Plain wheels that carry a track's upper run turn on a fixed 25 mm cross tube, and something must keep each wheel from drifting outward. From the tube's middle, the wheel's outer face lies at 55.7 mm and the fixed end face, a 30 mm round, at 217 mm; the wheel must keep a few tenths of a millimetre of side play. Side forces are slight, snow and melt water reach everything, and four are needed.

Only a light side push has to cross a gap of about 161 mm, so a loose sleeve over the cross tube does the job without screws or grooves. I saw it from 6061-T6 tube, which is light and doesn't rust onto the steel.

A 26 mm bore slides over the 25 mm tube even with some ice on it. The outside is 32 mm: the 3 mm wall overlaps the 30 mm end face all round and is stiff enough to handle.

Cut to 161 mm, it leaves about 0.3 mm of play for the wheel. A saw cut can be out by about 0.5 mm, which would pinch the wheel, so I saw it a little long and face it to 161 ±0.1 mm. Both ends are alike.

The model, in OpenSCAD:

```openscad
// Return spacer. z runs outward along the cross tube, from the spacer's end at the wheel and not from the tube's middle.

$fn = 96;

BAY = 470;
BAY_GAP = 18;
SPAN = BAY - 2 * BAY_GAP;
PIVOT_D = 25;
FLOAT = 0.5;
SPACER_D = 32;
WHEEL_W = 24;
DAMPER_U = 40;
EYE_W = 16;
eps = 0.01;

module tube(outside, bore, length) {
    difference() {
        cylinder(d = outside, h = length);
        translate([0, 0, -eps])
            cylinder(d = bore, h = length + 2 * eps);
    }
}

EYE_GAP = 2 * (DAMPER_U - FLOAT) - EYE_W;
RETURN_SPACER = (SPAN - EYE_GAP - 2 * WHEEL_W - 1) / 2;

module return_spacer() {
    tube(SPACER_D, PIVOT_D + 1, RETURN_SPACER);
}

return_spacer();
```
